Two slotted optical sensors beside a lifter must shift together by 0.5 mm each way along the lift, when an M4 screw is turned. Positions are from the lift axis and the front face of a plate. Two 4 mm pins stand out 48.5 mm from the plate, 29.5 mm off the axis and 37 mm apart; midway between them, 33 mm off the axis, the screw reaches out 13.5 mm through a spring 7.5 mm long. The sensors are centred 19 and 39 mm from the plate. Each has a 12.7 × 6.4 mm body that points 8 mm inwards from its ears, and M3 holes 21 mm apart. A flag 0.5 mm thick reaches 31 mm off the axis between their prongs. An M4 dog-point screw, 10.75 mm from the plate and 11 mm above the axis, must end the shift in a hole of the 38 mm body. It works in air; 150 a year.

The flag's tip at 31 mm and the sensors' 8 mm bodies fix the depth: the ears sit on a face 34 mm off the axis, and a channel 14 mm wide, cut to 31.8 mm, lets the flag pass with 0.8 mm to spare.

The block is milled from 6061, 44 mm high and 36.5 mm long, and anodised black. Two windows of 7.4 × 13.6 mm let the sensors' bodies through. Their M3 threads lie outside the channel, in the full 10 mm of metal.

The upper pin runs in a 4.03 mm bore and does the guiding. The lower bore is 4.2 mm and only stops the block from turning, so small errors in the pins' spacing cannot jam it.

Towards the plate a rib 6.5 mm thick stands out to 38 mm. It gives the trim screw a full thread, takes the spring's push, and holds the dog-point screw that limits the shift.

The part in build123d (millimetres):

```python
"""Sensor carriage. Built where it stands beside the axis, at mid-shift.

The lift axis is z, and runs toward the plate, whose front face is at z = 44; z = 0 is the block's far end. y is up, and the block lies toward -x.
"""

from build123d import *

FLANGE_T = 15
FLANGE_RECESS = 3
SMALL_T = 14
NECK_FREE = 28
NECK_SOCKET = 5
NECK_HEAD_T = 3
NECK_SPIGOT_L = 10
NECK_L = NECK_SOCKET + NECK_FREE + NECK_HEAD_T + NECK_SPIGOT_L
BODY_L = 70
PLATE_FRONT = 38
CARRIAGE_L, CARRIAGE_H, CARRIAGE_BACK, CARRIAGE_FACE, CARRIAGE_RIB = 36.5, 44, 24, 34, 6.5
CHANNEL_L, CHANNEL_W, CHANNEL_DEPTH, CHANNEL_R = 29, 14, 7.8, 2.2  # clears the flag
SENSOR_FROM, SENSOR_PITCH = 5, 20
SENSOR_EARS = 21
SENSOR_WINDOW_W, SENSOR_WINDOW_H, SENSOR_WINDOW_R = 7.4, 13.6, 1.6
SENSOR_SCREW = 3
SIGHT_D, SIGHT_AT = 3.5, (16, 3)
GUIDE_OUT = 29.5
GUIDE_PITCH = 37
GUIDE_BORES = (4.03, 4.2)  # the upper pin guides, and the lower one only stops the turning
TRIM_OUT = 33
TRIM_SCREW = 4
SPRING_L = 7.5
STOP_PIN = 4
STOP_PIN_UP = 11
STOP_PIN_AT = CARRIAGE_L - CARRIAGE_RIB / 2
X_SMALL = FLANGE_T - FLANGE_RECESS
X_NECK = X_SMALL + SMALL_T - NECK_SOCKET
X_BODY = X_NECK + NECK_L - NECK_SPIGOT_L
X_PLATE = X_BODY + BODY_L
X_CARRIAGE = X_PLATE - SPRING_L - CARRIAGE_L
X_SENSORS = [X_CARRIAGE + SENSOR_FROM + k * SENSOR_PITCH for k in (0, 1)]
HANGING = (Align.CENTER, Align.CENTER, Align.MAX)


def radial(angle, radius, z):
    """A place at this angle and radius from the axis, looking outward."""
    way = Vector(1, 0, 0).rotate(Axis.Z, angle)
    return Plane(way * radius + Vector(0, 0, z), (0, 0, 1), way)


def facing(point, way):
    return Plane(point, z_dir=way)


def drilled(d, depth):
    """A hole from each current place down its -z; depth is that of the full diameter."""
    Cylinder(d / 2, depth, align=HANGING, mode=Mode.SUBTRACT)


GUIDES = [(-GUIDE_OUT, side * GUIDE_PITCH / 2) for side in (1, -1)]
SENSOR_PLACES = [x - X_CARRIAGE for x in X_SENSORS]
SENSOR_HOLES = [(z, side * SENSOR_EARS / 2) for z in SENSOR_PLACES for side in (1, -1)]


def at(points, z, way=1):
    """Places on the end face at z."""
    return Locations(*[facing((u, v, z), (0, 0, way)) for u, v in points])


open_l = CARRIAGE_L - CARRIAGE_RIB
with BuildPart() as carriage:
    with Locations((-CARRIAGE_BACK, 0, 0)):
        Box(PLATE_FRONT - CARRIAGE_BACK, CARRIAGE_H, CARRIAGE_L, align=(Align.MAX, Align.CENTER, Align.MIN))
    with Locations((-CARRIAGE_FACE, 0, 0)):
        Box(PLATE_FRONT, CARRIAGE_H, open_l, align=(Align.MAX, Align.CENTER, Align.MIN), mode=Mode.SUBTRACT)
    with BuildSketch(radial(180, CARRIAGE_BACK, 0)):
        RectangleRounded(2 * CHANNEL_L, CHANNEL_W, CHANNEL_R)
    extrude(amount=CHANNEL_DEPTH, mode=Mode.SUBTRACT)
    with BuildSketch(radial(180, CARRIAGE_FACE, 0)):
        with Locations(*[(z, 0) for z in SENSOR_PLACES]):
            RectangleRounded(SENSOR_WINDOW_W, SENSOR_WINDOW_H, SENSOR_WINDOW_R)
        with Locations(SIGHT_AT):
            Circle(SIGHT_D / 2)
        with Locations(*SENSOR_HOLES):
            Circle(SENSOR_SCREW / 2)
    extrude(amount=CARRIAGE_BACK - CARRIAGE_FACE, mode=Mode.SUBTRACT)
    with Locations(facing((-PLATE_FRONT, STOP_PIN_UP, STOP_PIN_AT), (-1, 0, 0))):
        drilled(STOP_PIN, PLATE_FRONT)
    for place, d in zip(GUIDES, GUIDE_BORES):
        with at([place], CARRIAGE_L):
            drilled(d, CARRIAGE_L)
    with at([(-TRIM_OUT, 0)], CARRIAGE_L):
        drilled(TRIM_SCREW, CARRIAGE_L - SENSOR_PLACES[1])

result = carriage.part
```
